The shaft carries a 1.5 kW motor's rotor and the pinion that it drives. Stations are from the shaft's front end.

- Pinion: its teeth lie in front of 0. Its round shank enters the shaft, 16.02 mm in diameter for 38 mm, then 12.05 mm for 14 mm more. From 6.5 to 25 mm it is waisted to 15.6 mm, so that it doesn't swell the front bearing's journal. The 12.05 mm end has a straight knurl, which cuts its own splines in the shaft and drives it.
- Front bearing 25 × 52 × 15 mm, from 8 to 23 mm; it locates the rotor both ways.
- Rotor core: bore 30 mm, from 86 to 211 mm.
- Rear bearing 20 × 47 × 14 mm, from 252 to 266 mm; its outer ring floats.
- Torque 10 N m, 20 N m at starting, at 1,435 rpm, reversible.
- Tooth force 890 N across the axis at -9 mm, with 325 N thrust; both double at starting.
- Air gap 0.3 mm, so bending must stay far below that.
- 3,000 a year, running in oil.

Stiffness matters more than strength here. The overhung tooth force bends the shaft with 890 × 24.5 mm = 22 N m at the front bearing. On a 30 mm shaft with 243 mm between bearings that lifts the middle by about 0.01 mm, little beside a 0.3 mm gap.

The diameters step down from a 32 mm collar, so everything slides on from an end. The collar runs from 23 to 86 mm and is the stop for both front bearing and core. A circlip groove of 23.9 mm holds the bearing's other side against thrust.

The nose is bored 16 mm for the shank and 12 mm for its end, each 3 mm deeper than the pinion reaches. The thinnest wall, at the groove, is 4 mm; even if all 20 N m passed there, the shear would be 9 N/mm².

C45 is turned from bar and ground between centres, with undercuts at the ground shoulders. The core's seat is only 0.01 mm oversize and centres it. Alone, so light a fit can't be trusted with 20 N m: a core whose bore is 0.01 mm too wide would leave it no grip. So two straight knurls on the seat drive the core, each 16 mm wide and raised 0.06 mm, with their middles at 120.5 and 176.5 mm. Even in that wide bore they bite 0.06 mm deep. At the seat, 20 N m are 1,333 N; the 188 ridges of one knurl alone would bear them on 188 × 16 × 0.06 = 180 mm², with 7 N/mm².

The model, in OpenSCAD:

```openscad
// Rotor shaft. z = 0 is its nose, which is bored for the pinion's shank.

$fn = 96;

JOURNAL_FIT = 0.01;
// the undercut at each ground shoulder, after DIN 509 E
RELIEF_W = 2.5;
RELIEF_DEPTH = 0.3;
RELIEF_R = 0.5;
// shafts are turned and ground between centres
CENTRE_D = 6;
CENTRE_ANGLE = 60;
RING_W = 24;
RING_S = 26;
PINION_W = RING_W + 2;
PINION_S = RING_S - 1;
HOB_RUN_OUT = 18;
WHEEL_W = 15;
SPACER_L = 7;
ROTOR_PINION_W = 18;
SHANK_D = 16;
SHANK_SOCKET_L = 41;
STUB_D = 12;
STUB_HOLE_L = 55;
GEARBOX_S = PINION_S + PINION_W + HOB_RUN_OUT;
GEARBOX_L = 107;
PINION_REAR_BEARING_AT = 76;
ROTOR_BEARING_AT = 79;
WHEEL_S = GEARBOX_S + PINION_REAR_BEARING_AT - SPACER_L - WHEEL_W;
ROTOR_PINION_S = WHEEL_S - 1;
MOTOR_S = GEARBOX_S + GEARBOX_L;
STACK_L = 125;
COIL_ROOM = 50;
STATOR_S = MOTOR_S + COIL_ROOM;
MOTOR_L = STACK_L + 2 * COIL_ROOM;
ROTOR_BORE = 30;
ROTOR_FIT = 0.01;
// two straight knurls between the lands of the core's seat, which drive the core; depth and rise are from the seat
KNURL_W = 16;
KNURLS_APART = 56;
KNURL_DEPTH = 0.1;
KNURL_RISE = 0.06;
KNURL_RIDGES = 188; // pitch 0.5
// ISO 15: 6205 fixed, 6204 floating
ROTOR_FRONT_BEARING = [25, 52, 15];
ROTOR_REAR_BEARING = [20, 47, 14];
ROTOR_COLLAR_D = 32;
ROTOR_TAIL_D = 27;
SHAFT_GROOVE_D = 23.9;
SHAFT_GROOVE_W = 1.3;
ROTOR_SHAFT_S = ROTOR_PINION_S + ROTOR_PINION_W;
ROTOR_BEARING_S = GEARBOX_S + ROTOR_BEARING_AT;
REAR_FLANGE_S = MOTOR_S + MOTOR_L;
REAR_BEARING_AT = -9;

front = (ROTOR_FRONT_BEARING[0] + JOURNAL_FIT) / 2;
rear = (ROTOR_REAR_BEARING[0] + JOURNAL_FIT) / 2;
collar = ROTOR_COLLAR_D / 2;
seat = (ROTOR_BORE + ROTOR_FIT) / 2;
tail = ROTOR_TAIL_D / 2;
groove = SHAFT_GROOVE_D / 2;
socket = SHANK_D / 2;
bearing_at = ROTOR_BEARING_S - ROTOR_SHAFT_S;
core_at = STATOR_S - ROTOR_SHAFT_S;
journal_at = REAR_FLANGE_S + REAR_BEARING_AT - ROTOR_SHAFT_S;
collar_at = bearing_at + ROTOR_FRONT_BEARING[2];
length = journal_at + ROTOR_REAR_BEARING[2];
stub = STUB_D / 2;
knurls_at = [for (side = [-1, 1]) core_at + (STACK_L + side * KNURLS_APART - KNURL_W) / 2];
neck = seat - 1; // the half section leaves this room for the knurls, which fill it

// The points in order of rising z, given from the lower end (side = 1) or from the upper end (side = -1).
function rising(points, side) =
    side > 0 ? points : [for (i = [len(points) - 1 : -1 : 0]) points[i]];

// The corners of an undercut, by rising z. side: -1 if the ground round lies before its shoulder, 1 if behind.
function relief(radius, shoulder, side) =
    let (floor_r = radius - RELIEF_DEPTH, ramp = RELIEF_DEPTH / tan(15))
    rising(concat(
        [for (a = [0 : 7.5 : 90])
            [floor_r + RELIEF_R * (1 - sin(a)), shoulder + side * RELIEF_R * (1 - cos(a))]],
        [[floor_r, shoulder + side * (RELIEF_W - ramp)],
         [radius, shoulder + side * RELIEF_W]]
    ), side);

// The corners of a centre hole in the face at z = end. side: 1 if the shaft lies toward +Z from there, else -1.
function centre_hole(end, side) =
    rising([[0, end + side * CENTRE_D / 2 / tan(CENTRE_ANGLE / 2)], [CENTRE_D / 2, end]], side);

// The half section (radius, z) of the shaft.
module half_section() {
    polygon(concat(
        [[socket + 0.7, 0],
         [front - 0.5, 0],
         [front, 1],
         [front, bearing_at - SHAFT_GROOVE_W],
         [groove, bearing_at - SHAFT_GROOVE_W],
         [groove, bearing_at],
         [front, bearing_at]],
        relief(front, collar_at, -1),
        [[collar, collar_at],
         [collar, core_at]],
        relief(seat, core_at, 1),
        [for (start = knurls_at, corner = [[seat, 0], [neck, 0], [neck, KNURL_W], [seat, KNURL_W]])
            [corner[0], start + corner[1]]],
        [[seat, core_at + STACK_L],
         [tail, core_at + STACK_L + 5],
         [tail, journal_at]],
        relief(rear, journal_at, 1),
        [[rear, length - 1],
         [rear - 0.5, length]],
        centre_hole(length, -1),
        [[0, STUB_HOLE_L + stub * tan(31)],
         [stub, STUB_HOLE_L],
         [stub, SHANK_SOCKET_L + (socket - stub) * tan(31)],
         [socket - 0.1, SHANK_SOCKET_L],
         [socket, SHANK_SOCKET_L - 1],
         [socket, 0.7 / tan(CENTRE_ANGLE / 2)]]
    ));
}

// A straight knurl: V grooves, and between them ridges that stand above the seat.
module knurl() {
    step = 360 / KNURL_RIDGES / 3;
    linear_extrude(height = KNURL_W)
        polygon([for (k = [0 : 3 * KNURL_RIDGES - 1])
            (seat + (k % 3 == 0 ? -KNURL_DEPTH : KNURL_RISE)) * [cos(k * step), sin(k * step)]]);
}

module shaft() {
    rotate_extrude() half_section();
    for (start = knurls_at)
        translate([0, 0, start]) knurl();
}

shaft();
```
